In the glass-filled nylon roof of a servo gearbox, the free tops of two fixed steel gear pins need support, one bush for each pin, so 60,000 a year. The pins are 1.98 mm across and slide in from below when the housing is closed; they reach 1.7 mm past the bush's lower face and push sideways with up to 170 N at stall. A rotating steel gear ends 0.1 mm below that face and may rub on it in grease, and the outside of the roof is 2.8 mm above it. Each bush is pressed from below into a blind seat in the nylon, 3.96 mm across.

The pin would bear on bare nylon over 2 × 1.7 mm, at about 50 MPa, and work the hole loose. A bush gives the pin metal to bear on and spreads the same force over twice the width of nylon.

Brass C360 suits small turned parts in this number. It also gives the gear a good face to rub on, since the pin itself does not turn.

The bush is 4 mm across and 2 mm long. That covers the pin's full reach and leaves 0.8 mm of roof above it. The bore is reamed to 2.00 mm, 0.02 mm over the pin, so the housing closes without force and the pin still has little play.

Both outer edges have a 0.2 mm chamfer. It starts the bush in its seat, and the bush can go in either way up.

The bush is 0.04 mm over its seat, but nylon creeps and would slowly ease its grip on a smooth bush. So the outside has a fine straight knurl: 24 ridges, 0.05 mm wide, 4.00 mm over the ridges and 3.96 mm between them. The narrow ridges bite 0.02 mm into the nylon. Between them the bush fills its seat, so it still rests on its full width. The knurl is rolled before the bore is reamed, so that it can't squeeze the finished bore.

The part in FreeCAD (millimetres):

```python
"""Bush."""

import FreeCAD as App
import Part
from FreeCAD import Vector

gear_bore = 2
bush_d = 4
bush_l = 2
bush_chamfer = 0.2
knurl_ridges, knurl_w = 24, 0.05  # narrow, so that they bite into the nylon
knurl_floor_d = 3.96  # between the ridges the bush fills its seat


def half_section(*points):
    """(radius, height) points of a turned piece."""
    corners = [Vector(r, 0, z) for r, z in points]
    return Part.Face(Part.makePolygon(corners + corners[:1]))


def sleeve(d, bore, length, chamfer_l):
    """Half section of a ring with its outer edges broken."""
    r = d / 2
    return half_section((bore / 2, 0), (r - chamfer_l, 0), (r, chamfer_l), (r, length - chamfer_l),
                        (r - chamfer_l, length), (bore / 2, length))


origin, axis = Vector(0, 0, 0), Vector(0, 0, 1)

section = sleeve(bush_d, gear_bore, bush_l, bush_chamfer)
# half a pitch round, so that the seam falls between two ridges
bush = section.revolve(origin, axis, 360).rotated(origin, axis, 180 / knurl_ridges)

# the straight knurl; the turned outside trims its ridges to bush_d
ridge = Part.makeBox(0.2, knurl_w, bush_l, Vector(knurl_floor_d / 2 - 0.1, -knurl_w / 2, 0))
ridges = [ridge.rotated(origin, axis, i * 360 / knurl_ridges) for i in range(knurl_ridges)]
knurl = Part.makeCylinder(knurl_floor_d / 2, bush_l).multiFuse(ridges)

result = bush.common(knurl).removeSplitter()
Part.show(result)
```
